Inside the tube of a rod clamp, an air piston comes down against a coil spring. This part supports the spring, keeps it upright and stops the piston. Datum: a ledge in the tube.
- Tube: 60.4 mm bore above the ledge, 58.8 mm through it.
- Piston: must stop with its underside 22 mm above the ledge. It is acetal. Its rim there runs from 51.5 to 54.5 mm diameter, less a 0.3 mm chamfer outside, and brings up to 2.4 kN at 10 bar.
- Spring: 3.2 mm wire, 49.7 mm across, growing to 50.9 mm when compressed to 211 N. Its upper end comes down to 26.5 mm, and it needs 25 mm of length there.
- Two jaw arms rise through the middle and swing within a 43.5 mm circle.

The part must drop in from above by hand. We build 500 a year, for -10 to 80 °C.

One cup does all three jobs. Its floor carries the spring, its wall guides it, and its rim stops the piston.

It is turned from aluminium 6061-T6 tube, parted off, faced underneath and anodised. The outside is 60.2 mm, so it drops into the 60.4 mm bore.

The floor is only 1 mm thick, which leaves the compressed spring 25.5 mm. The spring's 211 N acts about 2 mm inside the wall and bends it to only about 16 MPa. Its 44.5 mm hole clears the swinging arms.

The wall is bored to 51.5 mm, 0.6 mm more than the spring at its widest, and is 4.35 mm thick. It stands 22 mm high, where the piston must stop. After the small chamfers, the two rims share about 150 mm², so 2.4 kN gives at most 16 MPa. The underside rests on about 93 mm² of ledge, at 26 MPa. Both are low for this alloy. The piston's acetal rim is the weaker side: at 80 °C it yields at about 30 MPa, so it stands the 16 MPa, but it will creep slightly if 10 bar holds it down for long.

CAD program (CadQuery, mm):

```python
"""Spring seat. A cup that guides the return spring; its rim is the piston's stop."""

import cadquery as cq

SHELL_CORE_D = 60.4
LEDGE_Z = 89
SEAM = 0.3
TOP_Z = 197
ROOF = 13
STROKE = 30
PISTON_L = 43
PISTON_Z = TOP_Z - ROOF - PISTON_L
SPRING_ROOM_D = 51.5
RING_D = SHELL_CORE_D - 0.2
RING_BORE = 44.5
RING_H, RING_FLOOR = PISTON_Z - STROKE - LEDGE_Z, 1
RING_EDGE = 0.2

ring = (
    cq.Workplane("XY")
    .circle(RING_D / 2)
    .extrude(RING_H)
    .edges("%CIRCLE")
    .chamfer(RING_EDGE)
    .faces(">Z")
    .workplane()
    .cboreHole(RING_BORE, SPRING_ROOM_D, RING_H - RING_FLOOR)
    .faces(">Z")
    .edges(cq.selectors.RadiusNthSelector(0))
    .chamfer(SEAM)
)

result = ring
```
